A toy car carries eight AA cells in its belly. Design the door that closes the bay and bears the cells in a landing.

Datum: the line between the two screws, at the level of the bay's mouth. x runs to the tail, heights upward.

- Opening: x = -5.7 to 64.7, 63 mm wide. The door may stand up to 4 mm below the datum level.
- Above the opening the bay is narrower: x = 10.3 to 61.7, 60.6 mm wide. Its rim, at the datum level, stops the door.
- M3 threaded inserts at x = 0, y = ±15, with their mouths at height 6 in pockets 9.8 mm across.
- The tail wall's outer face is at x = 66.5. It has three slots at y = 0 and ±15, each 8.6 mm wide and 3 mm high from the datum level. Outside it a lip lies at that level.
- The lower four cells, 14.5 x 50.5 mm, have their middle at x = 36, axes at height 7.5 and y = ±7.5 and ±22.5.
- Cells press down with 270 N in a landing.
- A tool must be needed to open it, and loosened screws must stay in the door.
- 100,000 a year.

The load sets the section. 270 N over a 66 mm span bends the door with up to 2.8 N m. A 3 mm ABS plate with three lengthwise ribs, 4.8 mm high, sees up to 37 MPa at the ribs' crests, close under the 40 MPa or so at which ABS yields. The ribs stand in the gaps between the cells, so they cost no height. Toward the tail each slopes down to 2 mm and runs on at that height, 0.5 mm into its tab. If it ended with the slope, it would stop 0.5 mm short, which would leave only the plate to join them and a sliver of steel in the mould.

The three tabs are 8 mm wide and 2 mm thick. They pass through the tail wall and rest on the lip, so only the front edge needs screws.

There, two cups rise to the inserts. M3 x 10 screws enter the thread by 3.6 mm. A retaining washer on each screw can drop 4.1 mm inside its cup, so the screw comes free of the insert but not of the door.

Two cross ribs with round cradles keep the cells in line. The door is injection moulded and parts at its inner face, with the screw heads' counterbores formed from outside.

CAD program (CadQuery, mm):

```python
"""Battery door. It bears the eight cells in a landing: 270 N, which is 150 g, bends it 1.1 mm at up to 37 MPa.

The datum, the line between the screws at the level of the bay's mouth, lies at x = 20.5, z = 33.
"""

import math
import cadquery as cq

WALL = 2
M3_CLEAR = 3.4
BELLY_Z = 31
FLOOR_Z = BELLY_Z + WALL
TUB_REAR = 87
PLINTH_Z = 30
CELL_PITCH = 15
BAY_X = 56.5
BAY_HALF = 2 * CELL_PITCH
BAY_END = 25.4
LOW_CELL_Z = FLOOR_Z + CELL_PITCH / 2
COLUMNS = [(1.5 - k) * CELL_PITCH for k in range(4)]
CELL_RIB_X, CELL_RIB_H, CELL_SEAT = 19, 3.6, 14.6
DOOR_X = (15, 85)
DOOR_HALF = 31.3
DOOR_RIBS, DOOR_RIB_T, DOOR_RIB_H = (-CELL_PITCH, 0, CELL_PITCH), 1.7, 4.8  # between the cells; each leads to a tab
TAB_W, TAB_L, TAB_T = 8, 4, 2
DOOR_SCREWS, DOOR_SCREW_Z, CUP_D, CUP_TOP = [(20.5, -CELL_PITCH), (20.5, CELL_PITCH)], 32.6, 9.2, 39
KEEPER_D = 5.5
KEEPER_FLOOR = 34.4
CONTACT_X = 28.4


def lean(height, draft):
    return abs(height) * math.tan(math.radians(draft))


def turned(points):
    """Revolves a half section (radius, z) about the z axis."""
    return cq.Workplane("XZ").polyline(points).close().revolve(360, (0, 0, 0), (0, 1, 0))


def across(points, y, half):
    """Extrudes a side view (x, z) to both sides of y."""
    return cq.Workplane("XZ", origin=(0, y, 0)).polyline(points).close().extrude(half, both=True)


def cell_ribs():
    """Two ribs with a cradle for each cell of a layer."""
    cells = (
        cq.Workplane("YZ", origin=(BAY_X, 0, 0))
        .pushPoints([(y, LOW_CELL_Z) for y in COLUMNS])
        .circle(CELL_SEAT / 2)
        .extrude(CONTACT_X, both=True)
    )
    return (
        cq.Workplane("XY", origin=(0, 0, FLOOR_Z))
        .pushPoints([(BAY_X - CELL_RIB_X, 0), (BAY_X + CELL_RIB_X, 0)])
        .rect(1.4, 2 * (BAY_HALF - 5))
        .extrude(CELL_RIB_H, taper=2)
        .cut(cells)
    )


edge = DOOR_X[1]
front, rear = BAY_X - BAY_END, BAY_X + BAY_END

outline = cq.Sketch().rect(DOOR_X[1] - DOOR_X[0], 2 * DOOR_HALF).vertices().fillet(1)
door = (
    cq.Workplane("XY", origin=(sum(DOOR_X) / 2, 0, FLOOR_Z))
    .placeSketch(outline)
    .extrude(PLINTH_Z - FLOOR_Z, taper=3)
)

# cups for the screws' heads, and for the washers that keep them captive
cup = turned([
    (0, FLOOR_Z),
    (CUP_D / 2 + lean(CUP_TOP - FLOOR_Z, 3), FLOOR_Z),
    (CUP_D / 2, CUP_TOP),
    (0, CUP_TOP),
])
keeper_r = (KEEPER_D + 0.4) / 2
bore = turned([
    (0, PLINTH_Z),
    (3.1 + lean(DOOR_SCREW_Z - PLINTH_Z, 2), PLINTH_Z),
    (3.1, DOOR_SCREW_Z),
    (M3_CLEAR / 2, DOOR_SCREW_Z),
    (M3_CLEAR / 2, KEEPER_FLOOR),
    (keeper_r, KEEPER_FLOOR),
    (keeper_r + lean(CUP_TOP - KEEPER_FLOOR, 1), CUP_TOP),
    (0, CUP_TOP),
])
for x, y in DOOR_SCREWS:
    door = door.union(cup.translate((x, y, 0))).cut(bore.translate((x, y, 0)))

rib_side = [
    (front + 0.5, FLOOR_Z),
    (rear + 0.5, FLOOR_Z),
    (rear + 0.5, FLOOR_Z + TAB_T),
    (rear - 0.5, FLOOR_Z + TAB_T),
    (rear - 5, FLOOR_Z + DOOR_RIB_H),
    (front + 6, FLOOR_Z + DOOR_RIB_H),
]
tab_side = [
    (rear, FLOOR_Z),
    (edge + TAB_L, FLOOR_Z),
    (edge + TAB_L - 0.1, FLOOR_Z + TAB_T / 2),
    (TUB_REAR, FLOOR_Z + TAB_T),
    (rear + 0.1, FLOOR_Z + TAB_T),
]
for y in DOOR_RIBS:  # each runs into its tab; the tabs pass through the tail and lie on its lip
    rib = (
        cq.Workplane("XY", origin=((front + rear + 1) / 2, y, FLOOR_Z))
        .rect(rear + 1 - front, DOOR_RIB_T)
        .extrude(DOOR_RIB_H, taper=3)
        .intersect(across(rib_side, y, DOOR_RIB_T))
    )
    door = door.union(rib).union(across(tab_side, y, TAB_W / 2))

result = door.union(cell_ribs())
```
